- Covers the back of an open-frame touch display on a hospital robot.
- Datum: the centre of the glass's front; x to the side, y up the slope, depth to the rear.
- The glass is 432 x 254 mm, with 18 mm corners, and 7 thick. The display's body behind it is 404 x 226 and ends flat at 19 mm depth.
- Threads in the body's back: M3 at x ±196, y ±107; M4 at x ±60, y 22 and -53.
- A flat mounting plate, 160 x 98 mm, is screwed to the M4 threads from behind, through this part.
- The lead's plug, 11.4 x 5.6 mm, enters at x 22, y -11.
- A push of 200 N on the screen passes through to the plate.
- Wiped with disinfectant; 300 a year.

A shallow tray that ends flush with the glass covers the display and leaves no ledge to wipe round. At 300 a year it is vacuum-formed from ABS over one simple tool, drilled in a jig and painted.

Its floor is 3 mm thick and lies flat against the display's back, so the mounting plate clamps it there. A push on the screen then only squeezes the floor and doesn't bend it.

The sides run in by 7 mm over their 15 mm depth. This slope frees the part from its tool, and still leaves about 5 mm round the display's body. The rear edge is rounded to 8 mm, which keeps the sheet from thinning at a sharp corner.

The holes are 3.4 mm for the four M3 screws, 4.5 for the M4 ones, and 16 for the lead, so that its plug passes.

CAD program (FreeCAD, mm):

```python
"""Screen shell. z = 0 is the glass's front, and depth runs toward -z."""

import FreeCAD as App
import Part
from FreeCAD import Vector

TUB_T = 3
SCREEN_W = 432
SCREEN_H = 254
SCREEN_R = 18
GLASS_T = 7
SCREEN_T = 22
SCREEN_SCREWS = [(x, y) for x in (-196, 196) for y in (-107, 107)]
MOUNT_SCREWS = [(x, y) for x in (-60, 60) for y in (22, -53)]
NECK_V = (-34, 12)
NECK_PORT = (22, sum(NECK_V) / 2)
BIG = 1400


def bores(d, spots, z0=-BIG / 2, z1=BIG):
    """Upright holes to take away."""
    return [Part.makeCylinder(d / 2, z1 - z0, Vector(x, y, z0)) for x, y in spots]


def rounded_rectangle(w, h, r, z):
    """Centred wire with rounded corners at height z."""
    x, y = w / 2, h / 2
    a, b = x - r, y - r
    corners = [(a, b), (-a, b), (-a, -b), (a, -b)]
    arcs = [
        Part.makeCircle(r, Vector(cx, cy, z), Vector(0, 0, 1), 90 * i, 90 * i + 90)
        for i, (cx, cy) in enumerate(corners)
    ]
    lines = [
        Part.makeLine(Vector(a, y, z), Vector(-a, y, z)),
        Part.makeLine(Vector(-x, b, z), Vector(-x, -b, z)),
        Part.makeLine(Vector(-a, -y, z), Vector(a, -y, z)),
        Part.makeLine(Vector(x, -b, z), Vector(x, b, z)),
    ]
    return Part.Wire([edge for pair in zip(arcs, lines) for edge in pair])


def screen_body(inset, more=0):
    deep, flare = SCREEN_T - GLASS_T, 7
    profiles = []
    for z in (inset - SCREEN_T, more - GLASS_T):
        shrink = flare * (-GLASS_T - z) / deep + 1.1 * inset
        profiles.append(
            rounded_rectangle(SCREEN_W - 2 * shrink, SCREEN_H - 2 * shrink, SCREEN_R - shrink, z)
        )
    body = Part.makeLoft(profiles, True, True)
    bottom = [e for e in body.Edges if e.CenterOfMass.z < inset - SCREEN_T + 0.01]
    return body.makeFillet(8 - inset, bottom)


shell = screen_body(0).cut(screen_body(TUB_T, 10))
shell = shell.cut(bores(3.4, SCREEN_SCREWS) + bores(4.5, MOUNT_SCREWS) + bores(16, [NECK_PORT]))

result = shell
Part.show(result)
```
